- What it does: closes the joint between lid and end panel of the box that covers a robot's battery and electrics, and holds the lid's end down.
- Datum: the lid's top surface, z = 0, above the middle of the end rail, y = 0; y points outward, and x = 0 is the box's middle.
- The end rail is 20 mm wide and the box 300 mm. Lid and rail have 5.5 mm upright holes at x = ±90, y = 0.
- The end panel's outer face is at y = 11.5, and its upper edge at z = -3.5.
- Corner trims stand on the panel and end at z = -15.
- Hand-tight 25 mm straps may bear on the outer edge near x = ±100, so it mustn't cut them.
- Rain runs off over it, and no fastener may show outside.
- We build 30 robots a year with two ends each: 60 pieces.

The joint runs round an edge, so the piece is an angle: laser-cut 1.5 mm 5052 sheet with one fold, coated white. The fold's outer radius of 3 mm gives the straps a rounded edge to bear on.

The flat leg is 23 mm wide and covers the whole end rail from y = -10. The other leg hangs down outside the panel, with its inner face at y = 11.5, so it touches the panel without forcing it. It ends at z = -14.5. That laps the panel by 11 mm against driven rain and leaves 0.5 mm above the corner trims.

At 302 mm the trim covers the box's width with 1 mm over at each side.

Two 5 mm holes at x = ±90 take clinch studs that are pressed in flush before coating. The studs pass through lid and rail and are tightened from below, so nothing shows on top. The flat leg is bedded on the lid in sealant along its whole length: rain would otherwise creep under its inner edge to the 5.5 mm holes and drip into the box.

The part in CadQuery (millimetres):

```python
"""Top trim. Lies on the lid's end above the top cross rail, whose middle is y = 0, and laps over the end panel."""

import cadquery as cq

SHEET, BEND = 1.5, 1.5  # folded sheet and its inside radius
RAIL = 20
BOX_W = 300
TRIM_DROP = 13
TRIM_STUDS = (-90, 90)

edge = RAIL / 2 + 2 * SHEET
part = (
    cq.Workplane("YZ")
    .polyline([
        (edge, -TRIM_DROP - SHEET),
        (edge, SHEET),
        (-RAIL / 2, SHEET),
        (-RAIL / 2, 0),
        (edge - SHEET, 0),
        (edge - SHEET, -TRIM_DROP - SHEET),
    ])
    .close()
    .extrude(BOX_W / 2 + 1, both=True)
)
part = part.edges("|X and >Y and >Z").fillet(BEND + SHEET)
part = part.edges(cq.selectors.NearestToPointSelector((0, edge - SHEET, 0))).fillet(BEND)
part = (
    part.faces(">Z")
    .workplane(origin=(0, 0, SHEET))
    .pushPoints([(x, 0) for x in TRIM_STUDS])
    .hole(2 * 2.5, SHEET)
)

result = part
```
